Rain must stay off a chain drive that lies open on top of an outdoor column. Heights are from the top plate's upper face, lengths from the column's centre, forward positive.

The large chain wheel turns about a point 305 mm ahead and sweeps a radius of 190 mm; its hub is 92.5 mm high. The small one sweeps 45 mm about a point 227 mm behind, and can move 20 mm further back. Two supports have their outer faces 229.5 mm to each side and tops at 101.5 mm. They have M8 threads 18 mm up, at −100 and 185 mm. The top plate is 12 mm thick and runs from −290 to 430 mm, 120 mm to each side; between −130 and 215 mm it reaches out to the supports' outer faces.

A raised boom sweeps round the large wheel's axis, 120° to each side of straight ahead; within that arc nothing may stand more than 280 mm from the axis. The number is 80 a year.

A lid with a skirt all round is enough, and at 80 a year it is folded, not pressed: 2 mm DC01, laser cut, bent on six sides and powder coated.

The width of 465 mm leaves 1 mm between each side and its support; the sides spring across that as the bolts tighten. The tail is at −300 mm, which leaves about 6 mm behind the chain when the small wheel is fully back. The roof's underside sits at 102 mm, 9.5 mm over the hub.

A square front corner would stand 338 mm from the slewing axis, in the boom's way. I cut both corners at 45°, and the bevelled nose then stays within 257 mm there. At the ends of the boom's arc the sides reach 268 mm and the bolt heads 271 mm, still inside the 280 mm. The skirt is 110 mm deep overall and ends 6 mm below the plate's upper face, so water drips off outside. Four 9 mm holes take the M8 bolts. The folded corners keep a narrow seam. Where the bends stop, the bare sheet's roof is open too: a hole of about 2 × 2 mm at each tail corner, and of about 2 × 9 mm at each of the four blunt ones. Rain would drip through them over 50 mm outside the chain, but wind could carry it in. So I close all six corners from inside with a bead of polyurethane sealant, pressed through the hole, wiped flush outside and run down the seam to the skirt's edge. This is done after coating, because the oven would spoil the sealant. The program draws the sheet alone.

CAD program (build123d, mm):

```python
"""Cap, drawn upside down: the roof's outer face is z = 0, 104 mm above the top plate's upper face, and z points down.

y runs forward from the column's centre. HEIGHT and CAP_BOLT_Z are heights above the column's foot.
"""

import math
from build123d import *

HEIGHT = 4166
CAP_W, CAP_H, CAP_T, CAP_TAIL, CAP_SHOULDER, CAP_NOSE = 465, 110, 2, -300, 395, 550
CAP_BOLT_Y, CAP_BOLT_Z = (-100, 185), 4080
SEAM = 0.4  # gap at the corners of folded boxes
CLEAR = {4: 4.5, 5: 5.5, 6: 6.6, 8: 9, 10: 11, 12: 13.5, 16: 17.5}
X, Y, Z = Vector(1, 0, 0), Vector(0, 1, 0), Vector(0, 0, 1)


def seat(at, z, x):
    return Plane(at, x_dir=x, z_dir=z).location


def side(x, y, z, way=1):
    """A piece's z points to +x (way 1) or -x (way -1), its y up."""
    return seat((x, y, z), way * X, way * Y)


def outline(*corners):
    """A face through corners (x, y), or (x, y, radius) where they are rounded."""
    with BuildSketch() as shape:
        Polygon(*[corner[:2] for corner in corners], align=None)
        for x, y, *radius in corners:
            if radius:
                fillet(shape.vertices().sort_by_distance((x, y, 0))[0], radius[0])
    return shape.sketch


def mirrored(*corners):
    """The corners of a right half, followed by their images."""
    return [*corners, *[(-x, *rest) for x, *rest in reversed(corners)]]


def flange(a, b, t, high, past=(0, 0)):
    """A flange folded up to the right of the line a to b, with an inside radius of t; past: how far its flat runs beyond each end."""
    along = (Vector(b) - Vector(a)).normalized()
    length = (Vector(b) - Vector(a)).length
    with BuildPart() as fold:
        with BuildSketch(Plane(Vector(a), x_dir=along.cross(Z), z_dir=-along)):
            with Locations((0, 2 * t)):
                Circle(2 * t)
                Circle(t, mode=Mode.SUBTRACT)
            Rectangle(2 * t, 2 * t, align=Align.MIN, mode=Mode.INTERSECT)
        extrude(amount=-length)
        with BuildSketch(Plane(Vector(a) - along * past[0], x_dir=along.cross(Z), z_dir=-along)):
            with Locations((t, 2 * t)):
                Rectangle(t, high - 2 * t, align=Align.MIN)
        extrude(amount=-length - sum(past))
    return fold.part


def pan(corners, flanges, t):
    """A folded box on z = 0: its outside corners anticlockwise, and the height of the flange that follows each (0 for none)."""
    points = [Vector(corner) for corner in corners]
    ways = [(b - a).normalized() for a, b in zip(points, points[1:] + points[:1])]
    floor, past, relief = [], [], []
    for k, point in enumerate(points):
        before, after = ways[k - 1], ways[k]
        turn = math.radians(before.get_angle(after))
        floor.append(point + (after * bool(flanges[k - 1]) - before * bool(flanges[k])) * (2 * t / math.sin(turn)))
        relief.append(2 * t if before.get_angle(after) < 60 else 0)  # at a blunt corner the bends stop short of each other
        past.append(relief[k] + t * math.tan(turn / 2) - SEAM / 2 if flanges[k - 1] and flanges[k] else 0)
    with BuildPart() as box:
        extrude(outline(*[(p.X, p.Y) for p in floor]), amount=t)
        for k, high in enumerate(flanges):
            n = (k + 1) % len(floor)
            if high:
                add(flange(floor[k] + ways[k] * relief[k], floor[n] - ways[k] * relief[n], t, high, (past[k], past[n])))
    return box.part


# The sheet alone: after coating, the holes and seams at all six corners are filled with polyurethane sealant
half = CAP_W / 2
with BuildPart() as cap:
    add(pan(mirrored((half, CAP_TAIL), (half, CAP_SHOULDER), (half - CAP_NOSE + CAP_SHOULDER, CAP_NOSE)), [CAP_H] * 6, CAP_T))
    with Locations(*[side(0, y, HEIGHT - CAP_BOLT_Z) for y in CAP_BOLT_Y]):
        Hole(CLEAR[8] / 2)

result = cap.part
```
